The small camera on a robot's wrist needs a housing over its front, to guard board and lens against knocks. It closes onto a flat lid, 44 mm square and 3 mm thick, with 2.6 mm holes at 18.5 mm either way from the centre; above the lid's inner face the 32 mm square board has its back at 6 mm, and its 14 mm lens ends at 23 mm and sees 100° wide. A 2.6 mm cable leaves the back of the board at the middle of one edge, and 100 housings are needed a year.

With a view of 100°, anything ahead of the lens would show in the picture. The hood therefore ends flush with it, 23 mm above the lid, and the lens looks through a 15 mm hole with 0.5 mm of room all round.

The outside follows the lid at 44 mm square. Side walls and front are 2 mm thick. The four corners stay thick and carry 1.7 mm holes, 8 mm deep, for tapping screws from behind the lid. These posts begin 16.2 mm from the centre lines, just outside the board's corners.

A notch 8 mm wide and 7 mm high in one wall lets the cable out, so the hood goes on after the camera is connected. The front's outer edges have 1 mm chamfers.

It is printed in black PA12 powder: tough enough for knocks, and the pocket needs neither draft nor a mould.

The part in CadQuery (millimetres):

```python
"""Camera hood. z = 0 is the lid's outer face; the hood stands on the inner face, at z = 3."""

import cadquery as cq

HOOD = 44
HOOD_L = 26
LID_T = 3
HOOD_SCREW = 18.5
LENS_D = 14
CAM_POST = 6

inner_face = cq.Workplane("XY", origin=(0, 0, LID_T))

posts = (
    cq.Workplane("XY", origin=(0, 0, LID_T))
    .rect(HOOD - 4, HOOD - 4, forConstruction=True)
    .vertices()
    .rect(7.6, 7.6)
    .extrude(HOOD_L - LID_T - 2)
    .edges("|Z")
    .fillet(2.3)
)
cavity = (
    cq.Workplane("XY", origin=(0, 0, LID_T))
    .rect(HOOD - 4, HOOD - 4)
    .extrude(HOOD_L - LID_T - 2)
    .cut(posts)
)

hood = (
    cq.Workplane("XY", origin=(0, 0, LID_T))
    .rect(HOOD, HOOD)
    .extrude(HOOD_L - LID_T)
    .edges("|Z")
    .fillet(3)
    .faces(">Z")
    .edges()
    .chamfer(1)
    .cut(cavity)
)
hood = hood.copyWorkplane(inner_face).circle((LENS_D + 1) / 2).cutBlind(HOOD_L)
hood = (
    hood.copyWorkplane(inner_face)
    .rect(2 * HOOD_SCREW, 2 * HOOD_SCREW, forConstruction=True)
    .vertices()
    .circle(1.7 / 2)
    .cutBlind(8)
)
hood = (
    hood.copyWorkplane(inner_face)
    .center(0, -HOOD / 4)
    .rect(8, HOOD / 2)
    .cutBlind(CAM_POST + 1)  # the cable leaves here
)

result = hood
```
